- Joins a laser scanner head to a robot's tool flange.
- Datum: centre of the flange face, z outward.
- Flange: ISO 9409-1-100-6-M8. Six M8 threads on a 100 circle, the first at 30°; a 63 H7 bore 6 deep; an 8 mm pin at x = 50 that stands 8 out.
- Head: a flat back, x = −53 to 80, y = −65 to 123. Four M8 screws stand 10 out of it at x = −24.5 and 51.5, y = 53.5 and 87.5. It has reamed 8 mm holes at x = −42 and 68, y = 72.
- The head must return to its place after a change, without new alignment.
- Head about 25 kg; the wrist can tilt it with 700 Nm in a hard stop.
- Distance from flange to head should be short.
- 200 a year.

Both neighbours are flat, so the adapter is a plate, milled from 6061. Its thickness comes from the flange screws: 5.5 mm under each head, 8 mm for the head and 0.5 mm to spare, 14 mm in all. The scanner's back then lies flat over them.

A 62.96 mm spigot, 5 mm high, centres it in the flange, and a hole for the flange pin sets the angle. Two pressed 8 mm dowels locate the head, so it goes back where it was.

The head's four screws enter threads cut right through the plate and fill 10 mm of them, 1.25 diameters. They all sit above centre. Tilted the bad way, 700 Nm puts about 7 kN on each of the lower two, below a preload of 15 kN. A 52 mm hole through the middle saves weight. The plate ends with the head's back at x = 80, which still leaves 8 mm beside the dowel. An arm 45 mm wide from there to x = 154 would carry nothing and weigh 0.13 kg, more than the hole saves.

The part in CadQuery (millimetres):

```python
"""Tool adapter."""

import cadquery as cq

CLEAR = {8: 9}
CAP_HEAD = {8: 13}  # ISO 4762: head
SLIP = 0.04
EASED = 0.02  # on the hole that a dowel slides into; reamers are stocked in hundredths

# ISO 9409-1-100-6-M8
FLANGE_PCD, FLANGE_BORE, FLANGE_PIN = 100, 63, 8

LEFT, RIGHT, LOW, TOP = -64, 80, -65, 101
THICKNESS = 14
BAY = (-39, 66, 20, 107)
BAY_X, BAY_Y = sum(BAY[:2]) / 2, sum(BAY[2:]) / 2

SCREW = 8
SCREW_GRIP = 5.5
BODY_SCREWS = [(BAY_X + x, BAY_Y + y) for x in (-38, 38) for y in (-10, 24)]
HEAD_DOWELS = [(-42, 72), (68, 72)]
DOWEL_D = 8

ADAPTER_BORE = 52

pilot = (FLANGE_BORE - SLIP) / 2

# Plate
adapter = (
    cq.Workplane("XY", origin=(LEFT, LOW, 0))
    .box(RIGHT - LEFT, TOP - LOW, THICKNESS, centered=False)
    .edges("|Z").edges("<Y").fillet(20)
    .edges("|Z").edges(">Y").fillet(8)
)

# Pilot
adapter = (
    adapter.faces("<Z").workplane(origin=(0, 0, 0))
    .circle(pilot).extrude(5)
    .faces("<Z").edges().chamfer(0.5)
)

# Bore, flange screws, body screws, dowels and flange pin
adapter = (
    adapter.faces(">Z").workplane(origin=(0, 0, 0))
    .hole(ADAPTER_BORE)
    .faces(">Z").workplane(origin=(0, 0, 0))
    .polarArray(FLANGE_PCD / 2, 30, 360, 6)
    .cboreHole(CLEAR[SCREW], CAP_HEAD[SCREW] + 2, THICKNESS - SCREW_GRIP)
    .faces(">Z").workplane(origin=(0, 0, 0))
    .pushPoints(BODY_SCREWS)
    .hole(SCREW)
    .faces(">Z").workplane(origin=(0, 0, 0))
    .pushPoints(HEAD_DOWELS)
    .hole(DOWEL_D)
    .faces(">Z").workplane(origin=(0, 0, 0))
    .pushPoints([(FLANGE_PCD / 2, 0)])
    .hole(FLANGE_PIN + EASED)
)

result = adapter
```
